Two of these hold a glass slide on a microscope stage, so 40,000 are needed each year. Each is clamped by an M3 screw between a post, 8 mm in diameter and 3.5 mm high, and a cap of the same diameter. Measured from the screw's axis, the slide lies between 18 and 44 mm away; it is 1 mm thick and rests on the stage. The part should press it with 0.5 to 2 N near its far edge. Pupils push the slide in from that far side with one hand, and must not scratch or chip it. The part is wiped often and lives in humid rooms.

A light, steady press over a long reach suits a thin leaf: stainless spring steel 301, 0.4 mm thick and 6.5 mm wide, stamped and bent in one strip die. It lies flat under the cap, then slopes down from the post to touch 43 mm out, just inside the slide's far edge.

From the cap's edge the free length is 39 mm, which gives about 0.33 N/mm. The leaf is bent 3° further than it sits, about 2 mm at the tip, and a slide lifts it 1 mm more: 3 x 0.33 = 1 N. The stress at the cap is 1 x 39 / 0.173 = 225 MPa, low for this steel, so the press should last.

The last 3.5 mm turn up to about 2.5 mm above the stage, so a slide pushed against the tip passes under it. Bends have a 2 mm inside radius to suit the hard temper, and both ends are rounded for fingers and glass.

The part in FreeCAD (millimetres):

```python
"""Clip. Holds a standard 76 x 26 x 1 mm glass slide; it is drawn as it sits with no slide under it, and is made bent 3 degrees further down. The origin lies on the screw's axis at the top of the post, POST_H above the stage."""

import math

import FreeCAD as App
import Part
from FreeCAD import Vector

POST_H = 3.5
CLIP_T = 0.4
CLIP_W = 6.5
CLIP_BEND_R = 2
CLIP_PATH = [
    Vector(-CLIP_W / 2, -CLIP_W / 2, CLIP_T / 2),
    Vector(5.5, -CLIP_W / 2, CLIP_T / 2),
    Vector(43, -CLIP_W / 2, CLIP_T / 3 - POST_H),
    Vector(46.5, -CLIP_W / 2, 2.5 - POST_H),
]

angles = [math.atan2(q.z - p.z, q.x - p.x) for p, q in zip(CLIP_PATH, CLIP_PATH[1:])]


def beside(point, angle, distance):
    """The point moved to the left of a line that runs at the angle."""
    return point + Vector(-distance * math.sin(angle), 0, distance * math.cos(angle))


def bend(i, side):
    """Start, middle and end of the arc at corner i, on the face that lies side from the centre line."""
    a, b = angles[i - 1], angles[i]
    middle = (a + b) / 2
    radius = math.copysign(CLIP_BEND_R + CLIP_T / 2, b - a)
    centre = beside(CLIP_PATH[i], middle, radius / math.cos((b - a) / 2))
    return [beside(centre, angle, side - radius) for angle in (a, middle, b)]


top = CLIP_T / 2
bottom = -CLIP_T / 2
top_1, top_2 = bend(1, top), bend(2, top)
bottom_1, bottom_2 = bend(1, bottom), bend(2, bottom)

start_top = beside(CLIP_PATH[0], angles[0], top)
start_bottom = beside(CLIP_PATH[0], angles[0], bottom)
end_top = beside(CLIP_PATH[-1], angles[-1], top)
end_bottom = beside(CLIP_PATH[-1], angles[-1], bottom)

profile = [
    Part.LineSegment(start_top, top_1[0]),
    Part.Arc(*top_1),
    Part.LineSegment(top_1[2], top_2[0]),
    Part.Arc(*top_2),
    Part.LineSegment(top_2[2], end_top),
    Part.LineSegment(end_top, end_bottom),
    Part.LineSegment(end_bottom, bottom_2[2]),
    Part.Arc(*reversed(bottom_2)),
    Part.LineSegment(bottom_2[0], bottom_1[2]),
    Part.Arc(*reversed(bottom_1)),
    Part.LineSegment(bottom_1[0], start_bottom),
    Part.LineSegment(start_bottom, start_top),
]
clip = Part.Face(Part.Wire([curve.toShape() for curve in profile])).extrude(Vector(0, CLIP_W, 0))

# rounded ends
end = min(clip.Faces, key=lambda face: face.CenterOfMass.x)
clip = clip.makeFillet(CLIP_W / 2 - 0.25, [edge for edge in end.Edges if edge.Length < CLIP_W / 2])
end = max(clip.Faces, key=lambda face: face.CenterOfMass.x)
clip = clip.makeFillet(2, [edge for edge in end.Edges if edge.Length < CLIP_W / 2])

clip = clip.cut(Part.makeCylinder(1.6, 3 * CLIP_T, Vector(0, 0, -CLIP_T)))

result = clip
Part.show(result)
```
